Back wall of a machine cabinet, 150 a year, removable by two fitters. Zero is the left side panel's inner face, the frame rail's rear face and the floor.

The side panels are 1,526 mm apart. Their rear edges rise plumb to 452 mm, then slope forward to the posts, whose faces lie 218 mm ahead of the rail.

M6 threads: in the rail at x = 178, 763 and 1,348, height 70; in the posts at x = 428 and 1,103, height 888. A scanner on the outside also screws into the rail, at x = 943 and 1,013.

To pass through:
- five M20 cable glands, x = 1,198 to 1,438, height 200
- a 32 mm drain hose, x = 178, height 150
- a scanner cable in a 20 mm grommet, x = 1,058, height 150

An earth terminal, M5, goes at x = 1,378, height 280. A controller with a 150 mm fan stands inside, x = 498 to 1,033, and its warm air must get out.

Rail and posts are 218 mm apart in depth, so the panel follows the side panels' edges: plumb, sloping, plumb again. Two bends of about 28° do that in one sheet and stiffen it across its 1,522 mm. I use 1.9 mm DC01, laser-cut, bent and powder coated. It weighs about 21 kg, which two fitters can lift.

The sheet ends 2 mm short of each side panel, which makes it 1,522 mm wide. At the full 1,526 mm between them it would have no gap, and with its coating it would jam there.

Five screws hold it, three in the rail and two in the posts. The scanner's two screws also pass through the sheet into the rail, so the scanner doesn't hang on the panel.

Warm air leaves through seven slots, 308 × 8 mm, behind the controller. Together they open 171 cm², close to the 177 cm² of the fan's mouth, and 8 mm keeps fingers out.

The glands get 20.4 mm holes at 60 mm pitch, which leaves room for a spanner. The drain hose has 2 mm all round. The coating is masked at the earth stud.

CAD program (CadQuery, mm):

```python
"""Rear panel. The brief's zero lies at x = 22, y = 1058, z = 0; y runs to the rear and z up."""

import math
import cadquery as cq

CLEAR = {3: 3.4, 4: 4.5, 5: 5.5, 6: 6.6, 8: 9, 10: 11, 12: 13.5, 16: 18}
STUD_HOLE = 5
SHEET = 1.9
GLAND_HOLE = 20.4

TABLE_W = 1550
BACK = 1058
LEFT = 22
RIGHT = TABLE_W - SHEET
END_GAP = 2  # to each side panel, so that the coated sheet goes in between them
SKIRT = 20
RAIL_Z = 70
POST_X = (LEFT + 20, 450, 1125, RIGHT - 20)
REAR_POST_Y = 820
REAR_SCREWS = ([(x, 888) for x in POST_X[1:3]], [(x, RAIL_Z) for x in (200, 785, 1370)])
DRAIN_THREAD = 32
DRAIN_HOSE = (200, 150)
REAR_LINE = [(REAR_POST_Y + 20 + SHEET, 905), (REAR_POST_Y + 20 + SHEET, 858), (BACK + SHEET, 455), (BACK + SHEET, SKIRT)]
SCANNER_CABLE = (1080, 150)
GROMMET_HOLE = 20
INLETS = [(x, 200) for x in (1220, 1280, 1340, 1400, 1460)]  # mains, air, the lathe's signals, its stop circuit, and the restart button, which stands outside the scanners' fields
REAR_SCANNER = (1000, RAIL_Z)  # on the rear rail
SCANNER_SCREWS = [(REAR_SCANNER[0] + u, REAR_SCANNER[1]) for u in (-35, 35)]
REAR_EARTH = (1400, 280)

# the sheet's inner face, with its bends mitred to those of REAR_LINE
top, upper, lower, bottom = REAR_LINE
bend = math.atan2(lower[0] - upper[0], upper[1] - lower[1])
mitre = SHEET * math.tan(bend / 2)
inner_upper = (upper[0] - SHEET, upper[1] - mitre)
inner_lower = (lower[0] - SHEET, lower[1] - mitre)
inner_line = [(top[0] - SHEET, top[1]), inner_upper, inner_lower, (bottom[0] - SHEET, bottom[1])]

start, stop = LEFT + END_GAP, RIGHT - END_GAP


def bend_edge(point):
    return cq.selectors.NearestToPointSelector(((start + stop) / 2, *point))


panel = (
    cq.Workplane("YZ", origin=(start, 0, 0))
    .polyline(REAR_LINE + inner_line[::-1])
    .close()
    .extrude(stop - start)
    .edges(bend_edge(upper) + bend_edge(inner_lower))
    .fillet(SHEET)
    .edges(bend_edge(inner_upper) + bend_edge(lower))
    .fillet(2 * SHEET)
)

# all holes run to the rear
panel = (
    panel.copyWorkplane(cq.Workplane("XZ", origin=(0, REAR_POST_Y, 0)))
    .pushPoints(REAR_SCREWS[0] + REAR_SCREWS[1] + SCANNER_SCREWS)
    .hole(CLEAR[6])
    .pushPoints(INLETS)
    .hole(GLAND_HOLE)
    .pushPoints([DRAIN_HOSE])
    .hole(DRAIN_THREAD + 4)
    .pushPoints([REAR_EARTH])
    .hole(STUD_HOLE)
    .pushPoints([SCANNER_CABLE])
    .hole(GROMMET_HOLE)
    .pushPoints([(750, z) for z in range(260, 400, 20)])
    .slot2D(300 + 8, 8)
    .cutBlind(-(BACK + 10 - REAR_POST_Y))  # the controller's air outlet
)

result = panel
```
